The open ends of a drone's landing skids would scoop up mud and spray, and their edges would catch on the van floor. Each end is a square-cut aluminium tube, 22 mm outside and 14 mm inside, that slides over soil and stones at every landing and is washed daily. The closure has to stay in for good without adding much length; 400 a year.

Knocks and stones would soon work a push-in plastic cap loose, so I make a solid aluminium plug and glue it in. It is 6061-T6 turned from bar, simple enough to need no tool, and anodised.

The spigot is 13.9 mm across, which leaves 0.05 mm all round for adhesive, and 10 mm long. That is about 400 mm² of bond. A 0.8 mm chamfer starts it in the tube without scraping off all the glue.

The head is only 2 mm thick, so it hardly lengthens the skid. Its diameter is 21.6 mm, 0.2 mm inside the tube's surface all round, so a plug that sits slightly off centre still leaves no edge to catch. A 0.6 mm chamfer takes off the outer corner.

CAD program (build123d, mm):

```python
"""Skid plug."""

import math
from functools import cache
from build123d import *

SKID_D = 22
SKID_BORE = 14
PLUG_FACE = 2
BOND = 0.1  # play of a bonded seat


def outline(points, plane=Plane.XY):
    """A face through corners (u, v) or (u, v, radius)."""
    corners = [Vector(p[0], p[1]) for p in points]
    ends = []
    for k, (p, c) in enumerate(zip(points, corners)):
        a, b = (corners[k - 1] - c).normalized(), (corners[(k + 1) % len(corners)] - c).normalized()
        r, half = p[2] if len(p) > 2 else 0, math.acos(a.dot(b)) / 2
        ends.append((c + a * (r / math.tan(half)), c + (a + b).normalized() * (r / math.sin(half) - r), c + b * (r / math.tan(half))) if r else (c, c, c))
    edges = []
    for (start, middle, end), following in zip(ends, ends[1:] + ends[:1]):
        if (end - start).length > 1e-6:
            edges.append(Edge.make_three_point_arc(start, middle, end))
        if (following[0] - end).length > 1e-6:
            edges.append(Edge.make_line(end, following[0]))
    return plane * Face(Wire(edges))


def spun(points, mode=Mode.ADD):
    """Revolves an outline in r and z."""
    revolve(outline(points, Plane.XZ), Axis.Z, mode=mode)


SKID_PLUG = [(0, -10), ((SKID_BORE - BOND) / 2 - 0.8, -10), ((SKID_BORE - BOND) / 2, -9.2), ((SKID_BORE - BOND) / 2, 0), (SKID_D / 2 - 0.2, 0), (SKID_D / 2 - 0.2, PLUG_FACE - 0.6), (SKID_D / 2 - 0.8, PLUG_FACE), (0, PLUG_FACE)]


@cache
def make_skid_plug():
    with BuildPart() as plug:
        spun(SKID_PLUG)
    return plug.part


result = make_skid_plug()
```
